We need the bracket that holds the front left leg of the drone's landing gear under the frame, 50,000 a year.

Datum: the frame's underside, with distances outboard from the aircraft's centreline and forward from the hinge's centre. The leg is a 28 mm tube. Its axis meets the underside at 164 / 10 mm and runs down, raked 20 degrees forward and splayed 9 degrees outward. The tube starts 16 mm down its axis and has a 5.5 mm cross hole for an M5 bolt at 64 mm, which runs fore and aft.

The frame has M5 threads, right through its 6 mm bottom wall, at 138 / 25, 140 / -22 and 108 / 14 mm. Its usable face ends about 169 mm out. Beyond that lie the side beam, level with the face, and an arm hinge whose underside slopes by 18 degrees: it hangs 5 mm lower abreast of the leg and 14 mm lower at its rear end. Touch neither.

In a hard landing the ground pushes up with 1,000 N, 70 mm outboard and 19 mm aft of the point where the axis meets the frame.

A skewed tube on a flat face, with obstacles beside it, is a shape to cast rather than to machine. I take A380, die-cast, with only the bore and holes cut afterwards.

The barrel holds the tube over 62 mm in a 28.25 mm bore, with a wall of about 3 mm at the mouth. The tube bottoms on a step 16 mm down its axis, so the landing force goes into the casting and not into the cross bolt. Flat pads on the barrel seat that bolt and its nut.

All three screws lie inboard of the leg, on a 5 mm flange. The ground force tips the bracket about the flange's outer edge with 1,000 N x 68 mm, and the innermost screw then pulls about 0.8 kN, which suits an M5. A 3 mm web ties flange and barrel together.

The top is stepped down outboard, 0.5 mm clear of the beam and 0.8 mm clear of the hinge.

The model, in CadQuery:

```python
"""Front left socket. The origin lies where the leg's axis meets the frame; z runs down the leg, x outboard and y forward."""

import math
import cadquery as cq


def sin(angle):
    return math.sin(math.radians(angle))


def cos(angle):
    return math.cos(math.radians(angle))


def tan(angle):
    return math.tan(math.radians(angle))


CLEAR = {3: 3.4, 4: 4.5, 5: 5.5, 6: 6.6}
FRAME_PITCH, FRAME_X, FRAME_Z = 10, -3, 554
FRAME = cq.Location((FRAME_X, 0, FRAME_Z), (0, 1, 0), -FRAME_PITCH)
FORK_U = 284
BEAM_H = 70
END_FACE = 34
END_DRAFT = 1
HINGE_LEAN = 8
FORK_HALF = 41
SKID_D = 28
SKID_SPLAY = 9
SKID_Y = 164
LEG_U = -294
LEG_RAKE = 20
LEG_START = 16
SOCKET_L = 78
SOCKET_T = 5
SOCKET_BOLT = 64
SOCKET_SCREWS = [(138, 25), (140, -22), (108, 14)]
SOCKET_BORE, SOCKET_TOE = SKID_D + 0.25, -62


def outline(corners, radius, z, inset=0):
    """A rounded convex outline through counterclockwise corners, drawn in by inset."""
    spots = [cq.Vector(x, y, z) for x, y in corners]
    radius -= inset
    runs = []
    for k, corner in enumerate(spots):
        come = (corner - spots[k - 1]).normalized()
        go = (spots[(k + 1) % len(spots)] - corner).normalized()
        corner = corner + cq.Vector(0, 0, 1).cross(come + go) * (inset / (1 + come.dot(go)))
        half = come.getAngle(go) / 2
        runs.append((
            corner - come * (radius * math.tan(half)),
            corner + (go - come).normalized() * (radius * (1 / math.cos(half) - 1)),
            corner + go * (radius * math.tan(half)),
        ))
    edges = []
    for run, following in zip(runs, runs[1:] + runs[:1]):
        edges += [cq.Edge.makeThreePointArc(*run), cq.Edge.makeLine(run[-1], following[0])]
    return cq.Wire.assembleEdges(edges)


def pad(corners, radius, start, end, draft, inset=0):
    """A rounded block between two heights; draft narrows it toward the end."""
    foot = outline(corners, radius, start, inset)
    head = outline(corners, radius, end, inset + abs(end - start) * tan(draft))
    return cq.Workplane(obj=cq.Solid.makeLoft([foot, head], True))


def spin(profile):
    """Revolves a profile of (radius, height) about z."""
    return cq.Workplane("XZ").polyline(profile).close().revolve()


def drill(place, d, depth):
    """A drilled hole along the z of a place."""
    hole = spin([(0, -1), (d / 2, -1), (d / 2, depth), (0, depth + 0.3 * d)])
    return cq.Workplane(obj=hole.val().moved(place))


def above(floor):
    """All the space on the z side of a place."""
    return cq.Workplane(cq.Plane(floor)).rect(1000, 1000).extrude(1000)


def facing(origin, z, x):
    return cq.Location(cq.Plane(origin, x, z))


def spot(place, x, y, z):
    return (place * cq.Location((x, y, z))).toTuple()[0]


# The plane of a hoop, the bent tube whose ends are a side's front and rear legs: x aft, y up
skid = FRAME * cq.Location((0, -SKID_Y, -BEAM_H / 2), (1, 0, 0), 90 - SKID_SPLAY)
# The top of a leg: z down the tube, x square to the hoop
leg = skid * facing((LEG_U, 0, 0), (-sin(LEG_RAKE), -cos(LEG_RAKE), 0), (0, 0, 1))
own = leg.inverse

# An end frame: x across, y up, z away from the aircraft's middle
end_frame = FRAME * facing((-FORK_U, 0, 0), (-1, 0, 0), (0, -1, 0))
# The drafted underside of the end frame: z off the face, x across, origin abreast the forks
underside = facing((0, END_FACE * tan(END_DRAFT) - BEAM_H / 2, 0), (0, -cos(END_DRAFT), -sin(END_DRAFT)), (1, 0, 0))
seat = own * end_frame * underside

# A hinge fork: z outward, x forward at the front
fork = own * facing(spot(FRAME, -FORK_U, -FORK_HALF, 0), (0, -1, 0), (-cos(HINGE_LEAN), 0, sin(HINGE_LEAN)))

# The flange's outline, drawn along the leg
corners = [(100, 6), (134, -32), (166, -31), (166, 32), (130, 33), (100, 23)]
spots = [spot(seat, x, z, SOCKET_T / 2) for x, z in corners]
flange = pad([(max(p[0], SOCKET_TOE), p[1]) for p in spots], 5, -40, 40, 0.6, inset=-0.5)
flange = flange.cut(above(seat * cq.Location((0, 0, SOCKET_T))))

r = SKID_D / 2
post_r = (SKID_D + 6.5) / 2
post = spin([(0, -20), (post_r + (SOCKET_L + 20) * tan(1), -20), (post_r, SOCKET_L), (0, SOCKET_L)])
bolt_boss = pad([(-6, -19), (6, -19), (6, 19), (-6, 19)], 2, SOCKET_BOLT + 8, -20, -0.8)

web = (
    cq.Workplane("YZ")
    .polyline([(-46, -30), (46, -30), (17, 54), (-17, 54)])
    .close()
    .extrude(4, both=True)
    .intersect(cq.Workplane(origin=(0, 0, -30)).rect(3 + 2 * 90 * tan(0.8), 120).extrude(90, taper=0.8))
    .intersect(cq.Workplane(origin=(0, 0, -20)).rect(20, 58).extrude(80, taper=1.5))
)

socket = flange.union(post).union(bolt_boss).union(web).intersect(above(seat))

# Steps in a socket's top, under the hinge fork and under the end of the side beam
under_fork = fork * facing((0, FORK_HALF + 0.8, 0), (0, -1, 0), (1, 0, 0))
under_beam = own * FRAME * cq.Location((0, 0, -BEAM_H / 2 - 0.5))
socket = socket.cut(
    cq.Workplane(origin=(34, 0, -30)).rect(60, 160).extrude(60, taper=1).intersect(above(under_fork))
).cut(
    cq.Workplane(origin=(33.5, 0, -30)).rect(60, 150).extrude(60, taper=1).intersect(above(under_beam))
)

socket = socket.cut(spin([
    (0, -20),
    (r - 2.6, -20),
    (r - 2, LEG_START + 0.5),
    (r - 1.3, LEG_START + 0.5),
    (r - 0.3, SOCKET_L - 1.2),
    (r + 0.9, SOCKET_L),
    (0, SOCKET_L),
]))
socket = socket.cut(
    cq.Workplane(origin=(0, 0, LEG_START)).circle(SOCKET_BORE / 2).extrude(SOCKET_L + 1 - LEG_START)
)

# Drilled holes
for x, z in SOCKET_SCREWS:
    socket = socket.cut(drill(seat * cq.Location((x, z, 0)), CLEAR[5], SOCKET_T + 0.5))
socket = socket.cut(drill(facing((0, 19, SOCKET_BOLT), (0, -1, 0), (1, 0, 0)), CLEAR[5], 39))

result = socket
```
